- A horizontal carrier from which a reducer and a loaded tool disc hang.
- Datum: disc axis and the shelf's top face; x along the travel, y towards the guides.
- Reducer: 90 mm pilot passing down, 120 mm flange lying on top; M6 screws on a 106 mm circle, on the x and y axes, reaching 10.4 mm below the flange.
- Upright plate, on top: x -5 to 125, y 66 to 85. M6 threads at x 20, 50, 116 and openings for 6 mm dowels at x 5 and 83.5, all at y 75.5, 12 deep.
- Gusset, on top: 22 thick at x 83.5, y -63 to 66. M6 threads at y -36 and 30, dowel slot at y -52.
- Switch bracket, below: x 50.5 to 94, y -31 to 17. M4 screws at x 72.5, y 11 and -25.
- Guide blocks begin at y 85; tool holders pass 34 mm below the datum face.
- Loads: 280 N hanging, 169 N m peak torque about the axis.
- 500 needed each year.

One 6061-T6 plate, 185 x 150 x 19, reaches under everything that stands on it. At 19 mm thick it stays 15 mm above the holders. The reducer's seat, the face round it and the dowel holes are finished in one set-up, because they decide where the disc's axis stands.

The 90 mm bore is made to H7. Four M6 threads go right through, so no depth has to be held. At about 8 kN each, the screws hold by friction 4 x 8,000 x 0.15 x 0.053 = 254 N m, above the 169 N m peak.

The dowel holes are 0.02 mm under size, to grip, and 14 deep. A 24 mm dowel pressed to the floor then stands 10 mm proud without measuring. Plate and gusset are screwed from below through counterbores 6.5 deep, so no heads hang down. The bracket's M4 threads are blind. A spare M5 hole at x 105 takes a clip for the switch's lead: its centre is 10.5 mm from the gusset's side above and 11 mm from the switch bracket's edge below. At x 97.5 it would be only 3 mm and 3.5 mm from them, and an M5 screw's head alone needs 4.25 mm.

CAD program (FreeCAD, mm):

```python
"""Shelf. z = 0 is its underside; the datum, its top face, is at z = 19."""

import math
import FreeCAD as App
import Part
from FreeCAD import Vector

PRESS = 0.02  # taken off a hole that grips a bought pin
TAP_DRILL = {4: 3.3, 5: 4.2, 6: 5, 8: 6.8}
THREAD_DEPTH = {4: 10, 5: 13, 6: 14, 8: 17}  # of blind threads
DRILL_DEPTH = {4: 12.5, 5: 15.5, 6: 17, 8: 21}
CLEARANCE = {4: 4.5, 5: 5.5, 6: 6.6, 8: 9, 10: 11}
COUNTERBORE = {5: 10, 6: 11}
SINK = {5: 5.5, 6: 6.5}  # depth of a counterbore
BODY_D = 90  # also the pilot that enters the shelf
FOOT_CIRCLE = 106
PLATE_T = 19
SHELF_LEFT, SHELF_RIGHT, SHELF_FRONT, SHELF_BACK, SHELF_R = -60, 125, -65, 85, 15
TIE_HOLE = (105, -19)  # M5, left empty, for a clip on the switch's lead; clear of the gusset and the switch bracket
UPRIGHT_Y = SHELF_BACK - PLATE_T
UPRIGHT_SCREWS_X, UPRIGHT_DOWELS_X = (20, 50, 116), (5, 83.5)
GUSSET_X = 83.5
GUSSET_SCREWS_Y = (-36, 30)
GUSSET_DOWEL_Y = -52
DOWEL_D = 6
DOWEL_SEAT = 14
SENSOR_Y = -7
TAB_X = 50.5
TAB_SCREWS_X, TAB_SCREWS_GAP = 22, 36  # so far apart that a straight driver passes the switch bracket's narrower lower leg on either side


def polar(r, angle):
    return r * math.cos(math.radians(angle)), r * math.sin(math.radians(angle))


def circle_of(d, count, start=0):
    return [polar(d / 2, start + 360 * k / count) for k in range(count)]


FOOT_HOLES = circle_of(FOOT_CIRCLE, 4)
SHELF_SCREWS = [(x, UPRIGHT_Y + PLATE_T / 2) for x in UPRIGHT_SCREWS_X] + [(GUSSET_X, y) for y in GUSSET_SCREWS_Y]
SHELF_DOWELS = [(x, UPRIGHT_Y + PLATE_T / 2) for x in UPRIGHT_DOWELS_X] + [(GUSSET_X, GUSSET_DOWEL_Y)]
TAB_SCREWS = [(TAB_SCREWS_X, side * TAB_SCREWS_GAP / 2) for side in (-1, 1)]
SHELF_TAB_HOLES = [(TAB_X + x, SENSOR_Y + y) for x, y in TAB_SCREWS]
UP = Vector(0, 0, 1)
DOWN = Vector(0, 0, -1)


def level(points, z):
    return [Vector(x, y, z) for x, y in points]


def drilled(shape, points, out, d, depth):
    return shape.cut([Part.makeCylinder(d / 2, depth, p, -out) for p in points])


def tapped(shape, points, out, m):
    """Blind threads, with the tap drill's hole beyond them."""
    shape = drilled(shape, points, out, m, THREAD_DEPTH[m])
    return drilled(shape, points, out, TAP_DRILL[m], DRILL_DEPTH[m])


def counterbored(shape, points, out, m, through):
    shape = drilled(shape, points, out, CLEARANCE[m], through)
    return drilled(shape, points, out, COUNTERBORE[m], SINK[m])


def lead_in(shape, points, out, d):
    return shape.cut([Part.makeCone(d / 2 + 0.3, d / 2 - 0.3, 0.6, p, -out) for p in points])


shelf = Part.makeBox(SHELF_RIGHT - SHELF_LEFT, SHELF_BACK - SHELF_FRONT, PLATE_T, Vector(SHELF_LEFT, SHELF_FRONT, 0))
left_corners = [
    e for e in shelf.Edges
    if abs(e.CenterOfMass.x - SHELF_LEFT) < 0.01 and abs(e.CenterOfMass.z - PLATE_T / 2) < 0.01
]
shelf = shelf.makeFillet(SHELF_R, left_corners)
shelf = shelf.cut(Part.makeCylinder(BODY_D / 2, PLATE_T))
shelf = lead_in(shelf, [Vector(0, 0, PLATE_T)], UP, BODY_D)
shelf = drilled(shelf, level(FOOT_HOLES, 0), DOWN, 6, PLATE_T)
shelf = drilled(shelf, level([TIE_HOLE], 0), DOWN, 5, PLATE_T)
shelf = drilled(shelf, level(SHELF_DOWELS, PLATE_T), UP, DOWEL_D - PRESS, DOWEL_SEAT)
shelf = lead_in(shelf, level(SHELF_DOWELS, PLATE_T), UP, DOWEL_D)
shelf = counterbored(shelf, level(SHELF_SCREWS, 0), DOWN, 6, PLATE_T)
shelf = tapped(shelf, level(SHELF_TAB_HOLES, 0), DOWN, 4)

result = shelf
Part.show(result)
```
